- Job: the rear half of a robot gripper's housing, taken off for repairs. Datum: tool axis, mid-height; x right as seen from the front, y rearward.
- Front half: meets at y 0, outline 104 x 80. Its lip is 1.2 thick, with a rebate 1.65 deep inside.
- Neck: 44 across, z 34 to 48.5. A tool ring starts at z 47.5.
- Two M3 posts at (±36, 14) end at y 37.
- Lock lever: axis (-3.6, -17), underside y 43.5, hub 10 across going 4.5 inward. Its arm, 3 wide and 13 long, must stop 30 degrees to each side of straight down. A fingertip pushes it from either side. One M3 screw from the rear, set in thread locker, holds it on its spindle.
- Motor leads loop out to y 44 at (13, -6).
- A switch knob in the left wall, 6 high at z 0, slides to y 1.25.
- The cup's boss, 17 across, rises through the floor.
- Room: to y 55.
- Quantity: 1,000 a year.

This half has to come off and go back many times, so it is one moulded PC-ABS shell held by two screws into the posts. Walls are 2.4, and the recesses have 1 degree of draft.

The back stands 48 from the axis: with the wall off, that clears the motor's leads at 44. The posts' screws sit deep in round recesses, each on a 2 mm seat at y 39.

The lever lies in a pocket 50 wide and 20 high with its floor at y 43, 0.5 under the arm. The width leaves room for a fingertip at both ends of the throw. Two pegs, 4 across and 2 high, are moulded into the floor and stop the arm on its flanks, so no extra pieces are needed. The hub passes a 10.8 hole. The 13 mm arm does not, so the lever is unscrewed before this half comes off, and its screw gets fresh thread locker when it goes back.

A tongue 1.5 long enters the front half's rebate with 0.15 of play and lines up the two shells. The floor's hole is 19, and a short slot clears the knob.

The model, in CadQuery:

```python
"""Rear cover, built with its outside toward -y and its origin on the tool axis at mid-height.

Half a turn about z brings it to the brief's axes. POSTS, LEVER_WELL_Z and LOCK_AT give heights above the cup's lip; mid-height is at MID_Z.
"""

import math
import cadquery as cq

MID_Z = 94
CLEAR = {2.5: 2.9, 3: 3.4, 4: 4.5, 6: 6.6}
HALF_W, HALF_D, HALF_H = 52, 48, 40
FRONT_R, FRONT_UP_R, SIDE_R, SIDE_UP_R, TOP_R = 175, 320, 240, 340, 1000
EDGE_R, EDGE_GROW, EDGE_AT, SIDE_EDGE_R = 5, 8, 45, 8
DRAFT = 1
WALL, LAP, LAP_LIP, LAP_PLAY = 2.4, 1.5, 1.2, 0.15
COLLAR_FOOT_D, COLLAR_TOP_D, COLLAR_H, COLLAR_BLEND = 55, 50, 7, 1.5
FLOOR_HOLE_D = 19  # lets the cup's boss in at full stroke
NECK_ROOM_PLAY, NECK_ROOM_TOP, FLOOR_HOLE_END = 0.1, HALF_H + COLLAR_H + 1, -HALF_H - 1.5 * WALL
RECESS_D, BOSS_D = 6.4, 9.6
SEAT_T = 2
POSTS, REAR_SEAT_Y = [(-36, 108), (36, 108)], 39
LEVER_WELL_Z, LEVER_WELL_H = 73, 20
LEVER_WELL_W, LEVER_WELL_Y = 50, 43  # a fingertip fits beside the lever at both ends of its throw
MODE_Y = -5
MODE_TRAVEL = 5
MODE_KNOB = (7.5, 6)
NECK_D = 44
LOCK_AT, LOCK_THROW = (-3.6, 77), 60
LEVER_W = 3
LEVER_HUB_D = 10
PEG_D, PEG_H, PEG_REACH = 4, 2, 7  # the lever's two stops


def sag(radius, offset):
    return radius - math.sqrt(radius ** 2 - offset ** 2)


def slope(degrees):
    return math.tan(math.radians(degrees))


def from_middle(*points):
    return [(x, z - MID_Z) for x, z in points]


PEG_AT = (
    cq.Location((0, 0, 0), (0, 0, 1), LOCK_THROW / 2)
    * cq.Location(((LEVER_W + PEG_D) / 2, -PEG_REACH, 0))
).toTuple()[0]


def facing(y):
    """Upright workplane at y, looking out of the cover."""
    return cq.Workplane("XZ", origin=(0, y, 0))


def to_parting(body):
    return body.cut(cq.Workplane("XY").box(200, 100, 200, centered=(True, False, True)))


def skin(inset=0.0):
    """Half of the housing, running a little past the parting."""
    past, reach = 4, 55
    lead = math.sin(math.radians(DRAFT))
    hub_x, hub_y = HALF_W - SIDE_R * math.cos(math.radians(DRAFT)), SIDE_R * lead
    crown = [(hub_x + SIDE_R - inset - sag(SIDE_UP_R, z), z) for z in (-reach, 0, reach)]
    side = (
        facing(hub_y)
        .moveTo(*crown[0])
        .threePointArc(crown[1], crown[2])
        .lineTo(hub_x, reach)
        .lineTo(hub_x, -reach)
        .close()
        .revolve(25, (hub_x, 0), (hub_x, -1))
    )

    roof = [
        (y, HALF_H - inset - sag(TOP_R, TOP_R * lead - y) + sag(TOP_R, TOP_R * lead))
        for y in (past, -reach / 2, -reach)
    ]
    floor = [(y, -z) for y, z in roof]
    outline = (
        cq.Workplane("XY")
        .moveTo(*roof[0])
        .threePointArc(roof[1], roof[2])
        .lineTo(*floor[2])
        .threePointArc(floor[1], floor[0])
        .close()
        .val()
    )
    sections = []
    for x in (-reach, -reach / 2, 0, reach / 2, reach):
        section = (
            cq.Sketch()
            .face(outline)
            .push([(inset - HALF_D + sag(FRONT_R, x) + FRONT_UP_R, 0)])
            .circle(FRONT_UP_R, mode="i")
            .reset()
            .vertices("<X")
            .fillet(EDGE_R + EDGE_GROW * (x / EDGE_AT) ** 2 - inset)
            .reset()
        )
        sections.append(section.moved(cq.Location((0, 0, x))))

    return (
        cq.Workplane("YZ")
        .placeSketch(*sections)
        .loft()
        .intersect(side)
        .intersect(side.mirror("YZ"))
        .faces("<X or >X")
        .edges()
        .filter(lambda e: e.Center().y < past - 0.1)
        .fillet(SIDE_EDGE_R - inset)
    )


def cover_outside():
    flare = (COLLAR_FOOT_D - COLLAR_TOP_D) / 2 / COLLAR_H
    cone = cq.Solid.makeCone(
        COLLAR_FOOT_D / 2 + 2 * flare,
        COLLAR_TOP_D / 2 - flare,
        COLLAR_H + 3,
        cq.Vector(0, 0, HALF_H - 2),
    )
    reach, top = 40, HALF_H + COLLAR_H
    below_top = (
        cq.Workplane("YZ")
        .polyline([
            (-reach, 0),
            (reach, 0),
            (reach, top + reach * slope(DRAFT)),
            (-reach, top - reach * slope(DRAFT)),
        ])
        .close()
        .extrude(reach, both=True)
    )
    collar = cq.Workplane(obj=cone).intersect(below_top)
    return (
        to_parting(skin().union(collar))
        .faces("%CONE")
        .edges()
        .filter(lambda e: e.BoundingBox().zmax < HALF_H + 1)
        .fillet(COLLAR_BLEND)
    )


def neck_room():
    height = COLLAR_H + 5
    return cq.Workplane(obj=cq.Solid.makeCone(
        NECK_D / 2 + 1.2,
        NECK_D / 2 + NECK_ROOM_PLAY,
        height,
        cq.Vector(0, 0, NECK_ROOM_TOP - height),
    ))


def cover_room():
    return skin(WALL).union(neck_room())


def lap(inset, start, end):
    """A straight band of the rim's outline, from y = start to end."""
    rim = to_parting(skin(inset)).faces(">Y").val()
    band = cq.Solid.extrudeLinear(rim, cq.Vector(0, end - start, 0))
    return cq.Workplane(obj=band).translate((0, start, 0))


def floor_hole():
    return (
        cq.Workplane("XY", origin=(0, 0, FLOOR_HOLE_END))
        .circle(FLOOR_HOLE_D / 2)
        .extrude(3 * WALL)
    )


def knob_slot(side):
    """The mode knob's slot in the wall on that side: -1 in the front cover, 1 in the rear one."""
    half, reach = MODE_KNOB[1] / 2 + 0.4, (MODE_TRAVEL + MODE_KNOB[0]) / 2 + 0.5 + side * MODE_Y
    return (
        cq.Workplane("YZ", origin=(side * HALF_W, 0, 0))
        .polyline([(-reach, -half), (LAP + 1, -half - 0.25), (LAP + 1, half + 0.25), (-reach, half)])
        .close()
        .extrude(WALL + 1, both=True)
    )


def studs(y, d, length):
    """Drafted rounds at the posts, d across at y and widening outward from there."""
    stud = cq.Solid.makeCone(d / 2, d / 2 + length * slope(DRAFT), length)
    return facing(y).pushPoints(from_middle(*POSTS)).eachpoint(lambda at: stud.moved(at), True)


def lever_well(grow):
    outline = (
        cq.Sketch()
        .rect(LEVER_WELL_W + 2 * grow, LEVER_WELL_H + 2 * grow)
        .vertices()
        .fillet(3 + grow)
        .reset()
    )
    return (
        cq.Workplane("XZ", origin=(0, grow - LEVER_WELL_Y, LEVER_WELL_Z - MID_Z))
        .placeSketch(outline)
        .extrude(8, taper=-DRAFT)
    )


def rear_bosses():
    return (
        lever_well(SEAT_T)
        .union(studs(SEAT_T - REAR_SEAT_Y, BOSS_D, 10))
        .intersect(skin(WALL / 2))
    )


def rear_windows():
    lock_x, lock_z = -LOCK_AT[0], LOCK_AT[1] - MID_Z
    hub = (
        facing(-LEVER_WELL_Y)
        .center(lock_x, lock_z)
        .circle(LEVER_HUB_D / 2 + 0.4)
        .extrude(-(SEAT_T + 0.5))
    )
    pegs = (
        facing(-LEVER_WELL_Y)
        .pushPoints([(s * PEG_AT[0] + lock_x, PEG_AT[1] + lock_z) for s in (1, -1)])
        .circle(PEG_D / 2)
        .extrude(PEG_H)
    )
    screws = (
        facing(-REAR_SEAT_Y)
        .pushPoints(from_middle(*POSTS))
        .circle(CLEAR[3] / 2)
        .extrude(-(SEAT_T + 0.5))
    )
    return (
        lever_well(0)
        .union(hub)
        .cut(pegs)
        .union(studs(-REAR_SEAT_Y, RECESS_D, 10))
        .union(screws)
    )


def rear_tongue():
    return lap(LAP_LIP + LAP_PLAY, -0.5, LAP)


cover = (
    cover_outside()
    .union(rear_tongue())
    .cut(cover_room())
    .union(rear_bosses())
    .cut(floor_hole())
    .cut(knob_slot(1))
    .cut(rear_windows())
)

result = cover
```
